A gripper jaw swings on this pin between two steel plates. The datum is midway between the plates.

- Plates: inner faces at ±9 mm, which the pin must help to hold; 2.5 mm thick, with 6.0 mm holes and a 0.3 mm lead-in on the inner side.
- Jaw: 7.5 mm honed bore, 17.8 mm long with 0.5 mm mouth chamfers. It must keep its 0.2 mm of end play when everything is tight.
- Load up to 700 N across the pin, swinging 17 degrees, for two million cycles with no regreasing.
- Each plate must come off separately for service.
- Two per gripper, so 6,000 a year.

The pin is a bearing and a distance piece at once. Its 7.46 mm journal is exactly 18 mm long. The shoulders hold the plates apart, so tightening cannot pinch the jaw. Each shoulder bears on 9.5 mm² of plate outside the hole's lead-in.

The ends are 5.96 mm across and 2.3 mm long, 0.2 mm short of the plate's outer face. An M4 button screw in each end therefore clamps the plate rather than the pin, and either plate can be removed alone. The ends are tapped 7 mm deep.

A groove 3 mm wide and 6.9 mm across its root stores grease at mid-length. The remaining journal carries 700 N at about 7 MPa.

For wear, it is turned in 16MnCr5, case hardened on the journal, ground and blackened.

The part in CadQuery (millimetres):

```python
"""Pivot pin."""

import cadquery as cq

PITCH = {3: 0.5, 4: 0.7, 5: 0.8, 6: 1.0}
EDGE = 0.3  # broken edge
RUN = 0.04  # running play, off the shaft
COVER_T = 18
PIVOT_D, PIVOT_END_D, PIVOT_END_L = 7.5, 6, 2.3  # the pin's shoulders bear on the plates outside their lead-ins
GREASE_GROOVE = (6.9, 3)  # round the middle of each pivot pin
BUTTON_M = 4
BUTTON_TAP = 7


def tap_drill(m):
    return round(m - PITCH[m], 1)


def groove(root, width, middle):
    """The ring cut away by an outside groove."""
    return (
        cq.Workplane("XY", origin=(0, 0, middle - width / 2))
        .circle(PIVOT_D)
        .circle(root / 2)
        .extrude(width)
    )


end = COVER_T / 2 + PIVOT_END_L
pin = (
    cq.Workplane("XY")
    .cylinder(2 * end, (PIVOT_END_D - RUN) / 2)
    .edges("%CIRCLE")
    .chamfer(EDGE)
    .union(cq.Workplane("XY").cylinder(COVER_T, (PIVOT_D - RUN) / 2))
    .cut(groove(*GREASE_GROOVE, 0))
    .faces(">Z")
    .workplane(origin=(0, 0, end))
    .hole(tap_drill(BUTTON_M))
    .faces(">Z")
    .workplane(origin=(0, 0, end))
    .hole(BUTTON_M, BUTTON_TAP)
    .faces("<Z")
    .workplane(origin=(0, 0, -end))
    .hole(BUTTON_M, BUTTON_TAP)
)

result = pin
```
